A servo motor swings a welding robot about its vertical axis through one pair of spur gears and a reducer. This part is the small gear, on the motor's shaft. Depths are measured from the motor's mounting face along the shaft.

- Shaft: 19 mm, with a 6 mm key, ending at depth 48. The motor's nose ends at depth 5.
- Mating gear: module 1.5, 92 teeth, 20° pressure angle, no profile shift, at depths 34 to 48. Centre distance 87 mm.
- The motor is lowered into place with the gear fitted, through a 44 mm bore.
- Torque 4.8 N m lasting, 12.8 N m at peak; about 3,500 rpm; frequent reversals.
- Runs in reducer grease.
- Quantity: 1,200 a year.

The centre distance fixes the tooth count: 2 × 87 / 1.5 − 92 = 24. The tips are then 39 mm across and pass the 44 mm bore with 2.5 mm all round.

At peak the teeth carry 12.8 / 0.018 = 711 N. Bending is slight, about 100 MPa, but the flanks see some 630 MPa, more than unhardened steel stands for good. So I turn the blank from 16MnCr5, hob it and case-harden it.

The teeth are 17 mm wide against the mate's 14 and overhang it at both ends, so a small error in height costs no contact. A 31 mm hub carries on 16 mm toward the motor and gives the key more length. An M5 set screw in the hub, opposite the keyway, keeps the pinion from creeping along the shaft.

The model, in build123d:

```python
"""Motor pinion, about Z. The motor's mounting face lies at Z = 170 and its shaft points down, so a depth is 170 - Z."""

import math
from collections import namedtuple
from build123d import *

Holes = namedtuple("Holes", "side level spots d depth kind sink fine", defaults=("clear", None, None))  # sink: (diameter, depth) of a counterbore; fine: a fine pitch
Gear = namedtuple("Gear", "module teeth shift start end")
ADD = Mode.ADD
CUT = Mode.SUBTRACT
ORIGIN = (0, 0)
PITCH = {3: 0.5, 4: 0.7, 5: 0.8, 6: 1, 8: 1.25, 10: 1.5, 12: 1.75, 14: 2, 16: 2}


def polar(radius, angle, about=ORIGIN):
    return about[0] + radius * math.cos(math.radians(angle)), about[1] + radius * math.sin(math.radians(angle))


def grid(us, vs):
    return [(u, v) for u in us for v in vs]


def point(side, level, at=ORIGIN):
    u, v = at
    return Vector({"X": (level, u, v), "Y": (u, level, v), "Z": (u, v, level)}[side[-1]])


def sense(side):
    return -1 if side[0] == "-" else 1


def way(side):
    return point(side, sense(side))


def plane(side, level):
    """The plane at that level whose own x and y are the two numbers of a place."""
    along, across = point(side, 0, (1, 0)), point(side, 0, (0, 1))
    return Plane(point(side, level), x_dir=along, z_dir=along.cross(across))


def chamfered(profile):
    """The corners (diameter, level) of a turned section; a third number breaks that corner by so much."""
    corners = []
    for before, here, after in zip(profile[-1:] + profile[:-1], profile, profile[1:] + profile[:1]):
        if len(here) == 2:
            corners.append(here)
            continue
        for other in (before, after):
            share = here[2] / math.hypot((other[0] - here[0]) / 2, other[1] - here[1])
            corners.append((here[0] + share * (other[0] - here[0]), here[1] + share * (other[1] - here[1])))
    return corners


def turned(side, profile, at=ORIGIN, mode=ADD):
    """Revolves a section of corners (diameter, level) about an axis."""
    section = Face(Wire.make_polygon([point(side, level, (at[0], at[1] - d / 2)) for d, level in chamfered(profile)]))
    return revolve(section, Axis(point(side, 0, at), way(side)), mode=mode)


def pitch_of(holes):
    return holes.fine or PITCH.get(holes.d, 0)


def tap_drill(holes):
    """Diameter and depth of the core hole of a blind thread."""
    return round(holes.d - pitch_of(holes), 2), holes.depth + math.ceil(2.5 * pitch_of(holes))


def drill(*patterns, frame=Location()):
    for holes in patterns:
        steps = ([holes.sink] if holes.sink else []) + [(holes.d, holes.depth)] + ([tap_drill(holes)] if holes.kind == "tap" else [(holes.d - 0.2, holes.depth + 1)] * (holes.kind == "ream"))
        section, top = [(0, 0)], 0
        for d, depth in steps:
            section += [(d, top), (d, depth)]
            top = depth
        if holes.kind == "countersunk":
            section = [(0, 0), (holes.sink[0], 0), (holes.d, holes.sink[1]), (holes.d, top)]
        section = [(d, holes.level - sense(holes.side) * depth) for d, depth in section + [(0, top)]]
        add([frame * turned(holes.side, section, at, Mode.PRIVATE) for at in holes.spots], mode=CUT)


def half_tooth(gear, radius, backlash):
    """Half the angle, in degrees, that a tooth takes up at that radius."""
    pitch, pressure = gear.module * gear.teeth / 2, math.radians(20)
    roll = math.acos(min(1, pitch * math.cos(pressure) / radius))
    thick = gear.module * (math.pi / 2 + 2 * gear.shift * math.tan(pressure) - backlash)
    return math.degrees(thick / 2 / pitch + math.tan(pressure) - pressure - math.tan(roll) + roll)


def tip_d(gear):
    return gear.module * (gear.teeth + 2 + 2 * gear.shift)


def cut_teeth(axis, gear):
    """Involute teeth, with a gap on the first axis across."""
    tip = tip_d(gear) / 2
    root, step = tip - 2.25 * gear.module, 180 / gear.teeth
    form = max(root + 0.1 * gear.module, gear.module * gear.teeth / 2 * math.cos(math.radians(20)))
    flank = [polar(r, step - half_tooth(gear, r, BACKLASH)) for r in (form, (form + tip) / 2, tip + 0.05)]
    upper = [polar(root, step - half_tooth(gear, form, BACKLASH) * (1 if form > root + 0.2 * gear.module else 1.04)), *flank]
    lower = [(u, -v) for u, v in upper]
    beyond = (tip + 1, 0)
    gap = Face(Wire([Edge.make_line(lower[0], upper[0]), Edge.make_line(*upper[:2]), Edge.make_three_point_arc(*upper[1:]), Edge.make_line(upper[3], beyond),
                     Edge.make_line(beyond, lower[3]), Edge.make_three_point_arc(*lower[:0:-1]), Edge.make_line(*lower[1::-1])]))
    extrude([plane(axis, gear.start) * Rot(0, 0, 2 * step * k) * gap for k in range(gear.teeth)], gear.end - gear.start, dir=way(axis), mode=CUT)


KEYS = {8: (2, 1), 14: (5, 2.3), 19: (6, 2.8), 22: (6, 2.8)}  # DIN 6885: width, and depth in the hub


def keyway(axis, shaft, start, end, mode=CUT, less=0):
    width, depth = KEYS[shaft]
    extrude(plane(axis, start) * Face(Wire.make_polygon(grid((shaft / 4,), (-width / 2 + less, width / 2 - less)) + grid((shaft / 2 + depth - 5 * less,), (width / 2 - less, -width / 2 + less)))), end - start, dir=way(axis), mode=mode)


BACKLASH = 0.06  # off each tooth, in modules
PINION_TEETH = Gear(1.5, 24, 0, 121, 138)
PINION = [(19, 121, 0.5), (tip_d(PINION_TEETH), 121), (tip_d(PINION_TEETH), 138), (31, 138), (31, 154, 0.5), (19, 154, 0.5)]
PINION_SET_TAP = Holes("-X", -15.5, [(0, 146)], 5, 6.5, "through tap")

with BuildPart() as pinion:
    turned("Z", PINION)
    keyway("Z", 19, 120, 155)
    drill(PINION_SET_TAP)
    cut_teeth("Z", PINION_TEETH)

result = pinion.part
```
